A defibrillator tray turns and rises on this part, at the corner of an emergency cart. All heights are from the top face of the fixed steel socket it stands in.

The socket's bore is 19.5 mm wide and 120 mm deep, and a screw head fills the lowest 10 mm. A hand-tightened M8 clamp screw presses from the side, 28 mm down. The tray's hub is 52 mm deep, and at the lowest setting it sits on the socket. The tray's floor bears on this part's upper end. A 6 mm spring pin crosses the hub 38 mm below that floor and has to be gripped here, not in the plastic hub.

The tray must rise by 60 mm and still be clamped. The worst load is 100 N at the tray's far edge, 264 mm from the axis. Expect daily wiping with disinfectant. 3,000 a year.

Bending sets the section: 100 N x 264 mm is 26 N m. A stainless 304 tube, 19 mm across with 3 mm walls, has a section modulus of 526 mm³, so it sees 50 MPa, about a quarter of its yield. It is a stock size, resists disinfectant, and turns in the 19.5 mm bore with 0.5 mm of play.

Length follows from the neighbours. Hub and free bore add up to 52 + 110 = 162 mm. At 160 mm the post stays 2 mm clear of the screw head, so the tray's hub, not the post, sits down on the socket. Raised by 60 mm, 48 mm remain in the socket, 20 mm of it below the clamp screw.

One 6 mm hole goes through both walls, 38 mm from the upper end. The spring pin closes up in it and is held by steel alone. A sawn length with one drilled hole is cheap to make.

CAD program (CadQuery, mm):

```python
"""Post. z = 0 is its upper end, 52 mm above the socket's top face at the lowest setting."""

import cadquery as cq

POST_D, POST_WALL = 19, 3
POST_L = 160
POST_PIN_D = 6
POST_PIN_Z = -38

pin = (
    cq.Workplane("XZ")
    .center(0, POST_PIN_Z)
    .circle(POST_PIN_D / 2)
    .extrude(POST_D, both=True)
)

post = (
    cq.Workplane("XY")
    .circle(POST_D / 2)
    .circle(POST_D / 2 - POST_WALL)
    .extrude(-POST_L)
    .cut(pin)
)

result = post
```
